- Purpose: the upright spine of a human-shaped waiter robot. It carries both arms, the tray load and the head.
- Datum: top of the lower deck, on the mast's axis; z up, robot facing forward.
- Lower and upper decks: brackets in front and behind at each, with one M8 bolt front to back at z 29 and z 221. The upper deck's opening is cut to suit.
- Shoulder bar: 32 mm round, passing from side to side at z 865, held by an M8 bolt from the back.
- Head: a 30 mm square post enters 60 mm from above and is drawn rearward by an M6 bolt at z 975. Its plate rests on the top at z 989.
- Cable clips: M4 on the side that is right as seen from the front, at z 327 and 567, 9 mm behind the axis. Connector: M4 on the back at z 777.
- Load: 54 N m, tipping forward, at the shoulder bar. This part's own bending should lower the tray's front, 476 mm ahead, by less than 3 mm.
- Quantity: 200 a year.

Sag decides the section, not strength. I take 40 x 40 x 4 mm square tube in 6061-T6, sawn to 989 mm, then drilled and tapped in a jig. Flat faces suit the brackets, clips and connector.

Between the upper bolt and the shoulder bar, 644 mm, the 54 N m turns the tube by 0.0039 rad. That is 1.9 mm at the tray's front, and the span between the two deck bolts adds about 0.2 mm.

The weakest place is the shoulder, where a 32.1 mm hole takes most of both side walls. The front and back walls, which carry the bending, lose only an 8.2 mm bolt hole. They see about 13 MPa.

The tube is 32 mm wide inside, so the bar just passes between the front and back walls, and the 30 mm head post slides in with 2 mm to spare. The neck bolt's hole goes through the back wall only, so the bolt pulls the post against that wall and takes out the play.

The model, in OpenSCAD:

```openscad
// Mast.

$fn = 96;

FOOT_Z = 505;
NECK_BOLT_Z = 1288;
STUB_Z = 1306;
SHOULDER_Z = 1178;
DECK_T = 3;
MID_Z = 310;
MID_TOP = MID_Z + DECK_T;
TOP_Z = FOOT_Z - DECK_T;
MAST = 40;
MAST_WALL = 4;
MAST_BOLT = 29;
NECK_PLATE_T = 4;
MAST_TOP = STUB_Z - NECK_PLATE_T;
BAR_D = 32;
CLIP_Z = [640, 880];
CLIP_SCREW_Y = 9;
HEAD_SOCKET_Z = 1090;
RIGHT = [0, 90, 0];  // turns z to +x
BACK = [-90, 0, 0];  // turns z to +y

DECK_TOPS = [MID_TOP, TOP_Z + DECK_T];

eps = 0.1;

// Through both walls, centred on the mast's axis.
module through_hole(z, way, d) {
    translate([0, 0, z - MID_TOP])
        rotate(way)
            cylinder(d = d, h = MAST + 2 * eps, center = true);
}

// Through one wall, inwards from a place on its outer face.
module wall_hole(origin, way, d) {
    translate(origin)
        rotate(way)
            translate([0, 0, -MAST_WALL - 1])
                cylinder(d = d, h = MAST_WALL + 1 + eps);
}

module mast() {
    difference() {
        linear_extrude(MAST_TOP - MID_TOP)
            difference() {
                square(MAST, center = true);
                square(MAST - 2 * MAST_WALL, center = true);
            }

        for (z = DECK_TOPS)
            through_hole(z + MAST_BOLT, BACK, 8.5);

        through_hole(SHOULDER_Z, RIGHT, BAR_D + 0.1);
        through_hole(SHOULDER_Z, BACK, 8.2);

        wall_hole([0, MAST / 2, NECK_BOLT_Z - MID_TOP], BACK, 6.6);

        // M4
        for (z = CLIP_Z)
            wall_hole([MAST / 2, CLIP_SCREW_Y, z - MID_TOP], RIGHT, 4);
        wall_hole([0, MAST / 2, HEAD_SOCKET_Z - MID_TOP], BACK, 4);
    }
}

mast();
```
